Two status lights shine out of the front post of a drive tray. This part covers their openings and shows each light as a symbol.

- The post's front face is 6 mm wide and 15.4 mm high.
- Two openings, each 3.2 mm wide and 4.5 mm high, are centred 2.9 mm from the post's left edge, 2.95 mm above and below mid-height.
- Behind them the light comes from faces 1.8 × 3.3 mm, centred 3.0 mm from that edge, 1.2 mm behind the post's front.
- Hands and sleeves brush past, so its edges should not be easy to lift. The post can be sunk to suit.
- Dark when the lights are off.
- 300,000 a year.

Printed polycarbonate film does the job: dark print with two symbols in a translucent smoke tint that pass the light. Clear symbols would show the openings and the faces behind them when the lights are off. The film is die-cut with an adhesive back, which is quick at this volume.

The film measures 4.2 × 13.6 mm and is centred 3.0 mm from the post's left edge, in line with the lights. It overlaps the openings by 0.4 mm on the left, 0.6 mm on the right and 1.6 mm at each end, so most of the adhesive grips above, between and below them.

At 0.25 mm thick it can lie flush in a shallow recess. With 0.15 mm of clearance all round, a rim of about 0.75 mm is left on the post to guard the film's edges. Corners of 0.5 mm radius are harder to pick up than square ones.

CAD program (CadQuery, mm):

```python
"""Indicator film."""

import cadquery as cq

FILM = (4.2, 13.6, 0.25)
FILM_R = 0.5


def cut_film(width, height, thickness):
    return (
        cq.Workplane("XY")
        .rect(width, height)
        .extrude(thickness)
        .edges("|Z")
        .fillet(FILM_R)
    )


result = cut_film(*FILM)
```
